The electronics box of an outdoor robot is closed by a flat deck, and the joint must keep out rain and splashes (IP54).

- Box rim: flat, 380 x 655 mm outside, with an opening of 311 x 610 mm.
- Deck: 2.5 mm aluminium sheet, 380 x 655 mm.
- Twelve M5 screws come up through the rim at x ±178 and y -305, -180, -60, 65, 190 and 307 from the rim's centre.
- At each screw a spacer, 9 mm across, holds deck and rim 2 mm apart.
- The deck is thin and must not bow between screws. Under it, across each end, a 20 x 20 x 2 mm aluminium tube 300 mm long is glued on, at y ±290 from the rim's centre.
- It is opened now and then for service. 100 a year.

Screws stand up to 125 mm apart along the sides and 356 mm across the ends of a thin deck, so the seal has to be soft. I cut it from closed-cell EPDM sponge, 3 mm thick, which the spacers let down to 2. Squeezed by a third it pushes back with about 15 kPa. Over 50,000 mm² that is 750 N, or some 63 N a screw. Along each end the foam lifts the deck with 0.34 N/mm. The sheet alone would give up most of the squeeze midway between the screws; the tube glued under it bows by only some 0.1 mm of the 1 mm.

The outside follows the rim, 380 x 655 mm. The opening is 326 x 610, so the strips are 27 mm wide along the sides and 22.5 at the ends.

The spacers need holes of 9.4 mm. Water can climb up a screw from below, so the foam must also seal inward of each hole: 10 mm remains there, and 7 mm outside. One piece without joints leaves no gap at the corners.

The model, in OpenSCAD:

```openscad
// Deck gasket. It lies on z = 0; the rim's centre is at x = 0, y = 15.

$fn = 96;

gasket_t = 3;
sheet = 2.5;
spacer_d = 9;  // spacers in the gaskets take the screws' load
deck_w = 380;
tub_w = 320;
tub_front = -310;
tub_rear = 340;
cross_size = 20;
tub_l = tub_rear - tub_front;
tub_y = (tub_front + tub_rear) / 2;
deck_l = tub_l + 2 * sheet;

deck_spots = [for (side = [-1, 1], y = [-290, -165, -45, 80, 205, 322]) [side * 178, y]];

opening_w = tub_w + 6;
thickness = gasket_t;
hole_d = spacer_d + 0.4;

module pad(w, l, r) {
    offset(r = r)
        square([w - 2 * r, l - 2 * r], center = true);
}

module holes(spots, d) {
    for (spot = spots)
        translate(spot)
            circle(d = d);
}

linear_extrude(thickness)
    difference() {
        translate([0, tub_y])
            pad(deck_w, deck_l, 4);
        translate([0, tub_y])
            pad(opening_w, tub_l - 2 * cross_size, 4);
        holes(deck_spots, hole_d);
    }
```
